This part joins a rubber tyre to a hub motor on a robotic mower. Datum: the wheel's axis and the tyre's inboard face, z outward.

- Motor: a flange of 80 mm radius whose outboard face is at z = 14. Beyond it stands a drum of 70 mm radius. Five 4.2 mm screws on a 75 mm radius come through the flange and run on into bosses of the wheel's cover, which press back toward the flange.
- Tyre: bore radius 89.1 mm unstretched, 44 mm long up to an inward lip. It has eight slots, 40 mm long from z = 0, where they are 3.3 mm wide and reach 93.25 mm radius; they narrow to 2.6 mm at their outboard end.
- Cover: keeps within 82 mm radius up to z = 46.

Peak torque is 8 N m, and knocks reach 400 N. It runs in wet grass, mud and fertiliser. Two per mower, 80,000 a year.

The tyre must not creep round under 8 N m, and the wheel must run true on the motor. Glass-filled polypropylene takes no water and shrugs off fertiliser, and at 80,000 a year a mould gives keys, web and holes in one shot.

The outside has a radius of 91 mm, so the tyre is stretched by 1.9 mm and grips. Eight keys, 3.2 mm wide at z = 0 and tapered like the tyre's slots, stand 2.2 mm proud; they nearly fill the slots' width, but only about half their depth. At peak torque each carries 8 / 0.092 / 8 = 11 N.

A 3.5 mm web lies on the motor's flange from z = 14 to 17.5. Its opening clears the drum by 0.3 mm on the radius, which centres the wheel. The five 4.6 mm holes let the cover's screws clamp it, so it needs none of its own.

The band is about 3 mm thick and tapers both ways from the web, so the mould opens along the axis.

CAD program (FreeCAD, mm):

```python
"""Rim."""

import math
import FreeCAD as App
import Part
from FreeCAD import Vector

CLEAR = 4.6
RIM_R = 91
RIM_W = 44
RIM_KEYS = 8
FLANGE_Z = (3, 7, 14)
BOLT_R = 75
BOLT_ANGLE = 80
RING_D = 132


def lean(height, degrees):
    return abs(height) * math.tan(math.radians(degrees))


def polar(radius, degrees):
    return radius * math.cos(math.radians(degrees)), radius * math.sin(math.radians(degrees))


def circle_of(radius, count, start=0):
    return [polar(radius, start + 360 * k / count) for k in range(count)]


def turned(profile):
    """A solid of revolution about an upright axis, from (radius, height) corners."""
    points = [Vector(r, 0, z) for r, z in profile]
    face = Part.Face(Part.makePolygon(points + points[:1]))
    return face.revolve(Vector(0, 0, 0), Vector(0, 0, 1), 360)


def oblong(x0, x1, y0, y1, z):
    return Part.makePolygon([Vector(x0, y0, z), Vector(x1, y0, z), Vector(x1, y1, z), Vector(x0, y1, z), Vector(x0, y0, z)])


def rib(a, b, thickness, root, tip, draft=0.5):
    """A drafted wall from a to b in plan."""
    length, half = math.dist(a, b), thickness / 2
    s = lean(tip - root, draft)
    wall = Part.makeLoft([oblong(0, length, -half, half, root), oblong(s, length - s, -half + s, half - s, tip)], True, True)
    angle = math.degrees(math.atan2(b[1] - a[1], b[0] - a[0]))
    place = App.Placement(Vector(a[0], a[1], 0), App.Rotation(Vector(0, 0, 1), angle))
    return wall.transformed(place.toMatrix())


def rim_key(play=0, root=1.5):
    return rib((RIM_R - root, 0), (RIM_R + 2.2 + play, 0), 3.2 + 2 * play, 0, RIM_W - 4 + play)


RIM_WEB = (FLANGE_Z[2], FLANGE_Z[2] + 3.5)
DRUM_R = RING_D / 2 + 3.5


def make_rim():
    (low, high), inner = RIM_WEB, RIM_R - 3.6
    rim = turned([(RIM_R, 0), (RIM_R - lean(RIM_W, 0.5), RIM_W), (inner + 0.4, RIM_W), (inner, high), (DRUM_R + 0.9, high), (DRUM_R + 0.8, low), (inner, low), (inner + 0.3, 0)])
    key = rim_key()
    keys = [key.rotated(Vector(0, 0, 0), Vector(0, 0, 1), 360 * k / RIM_KEYS) for k in range(RIM_KEYS)]
    rim = rim.multiFuse(keys).removeSplitter()
    holes = [Part.makeCylinder(CLEAR / 2, 4, Vector(x, y, high - 4)) for x, y in circle_of(BOLT_R, 5, BOLT_ANGLE)]
    return rim.cut(holes)


result = make_rim()
Part.show(result)
```
